- Swinging arm of a gripper; its lower end carries pads that hook under a casting's lug.
- Datum: the pivot axis. The work is to the left.
- Pivot: bronze bushes, 22 mm outside, pressed in from both sides, between webs 80 mm apart.
- Air cylinder: its pin is 80 mm below the pivot, in another 22 mm bush. Its fork has a slot of 40.2 mm and reaches 24 mm below the pin.
- Pads: one on each face, clamped together on a 20 mm spigot, 420 mm below the pivot and 70 mm to the left.
- Sensor: on the right-hand edge, 365 mm down, two M5 screws 24 mm apart.
- Loads at the pads: 610 N sideways with the cylinder locked, 491 N down.
- Coolant mist. Eight a year.

The cylinder's fork decides the thickness: 40 mm leaves 0.1 mm on each side and guides the fork without spacers.

The arm is milled from 7075-T6 plate and anodised dark. It keeps one width, 56 mm, along its whole path. It runs straight down for 103 mm, about to the fork's lower edge, then steps 70 mm left to the pads through bends of 45 mm radius on the centre line.

The weakest place is the inside of the upper bend. The moment where it begins is 610 x 0.317 + 491 x 0.07 = 228 Nm, which would give 11 MPa in a straight bar. The inner edge has a radius of only 17 mm, which raises that about 1.8 times, to 20 MPa. At the bore for the cylinder's pin the moment is 610 x 0.34 + 491 x 0.07 = 242 Nm. With the 22 mm bore taken out, that gives about 12 MPa. Both are low for 7075-T6, so stiffness and room around the bores set the width.

All three cross bores go right through and are cut in one holding, which keeps pivot, cylinder pin and pads parallel. Their lead-ins, on the front face, help the bushes start straight. The pivot's second bush goes in from the back, where a plain bore would meet it with a sharp edge, so this bore has a 0.5 mm chamfer at 45 degrees there too. The M5 threads are 14 mm deep.

The model, in build123d:

```python
"""Right arm."""

from functools import cache
from build123d import *

X = Vector(1, 0, 0)


def pair(half, middle=0):
    return (middle - half, middle + half)


def grid(xs, ys):
    return [(x, y) for x in xs for y in ys]


LEAD_IN = 0.5
LEVER = 80
ARM_T, ARM_W, ARM_BEND_R, ARM_LINE = 40, 56, 45, [(0, 0), (0, -122), (-70, -192), (-70, -420)]
BUSH_D = 22
SPIGOT_D = 20
SENSOR_Z = -365
SENSOR_BOLTS = grid(pair(12), (0,))


def facing(way, points):
    return [Location(Plane(point, z_dir=way)) for point in points]


def drill(spots, diameter, depth=None):
    """Plain or tapped holes; a thread is drawn at its major diameter."""
    with Locations(*spots):
        Hole(diameter / 2, depth)


def seat(point, diameter, thickness):
    """A bored seat through a plate, with a lead-in on top."""
    with Locations((*point, thickness)):
        CounterSinkHole(diameter / 2, diameter / 2 + LEAD_IN, counter_sink_angle=90)


@cache
def make_right_arm():
    with BuildPart() as part:
        with BuildSketch():
            with BuildLine() as line:
                FilletPolyline(*ARM_LINE, radius=ARM_BEND_R)
            SlotArc(line.wire(), ARM_W)
        extrude(amount=ARM_T)
        seat((0, 0), BUSH_D, ARM_T)
        with Locations(Rot(180, 0, 0)):  # a lead-in at the back too, for the pivot's second bush
            CounterSinkHole(BUSH_D / 2, BUSH_D / 2 + LEAD_IN, counter_sink_angle=90)
        seat((0, -LEVER), BUSH_D, ARM_T)
        seat(ARM_LINE[-1], SPIGOT_D, ARM_T)
        drill(facing(X, [(ARM_LINE[-1][0] + ARM_W / 2, SENSOR_Z + z, ARM_T / 2) for z, _ in SENSOR_BOLTS]), 5, 14)
    return part.part


result = make_right_arm()
```
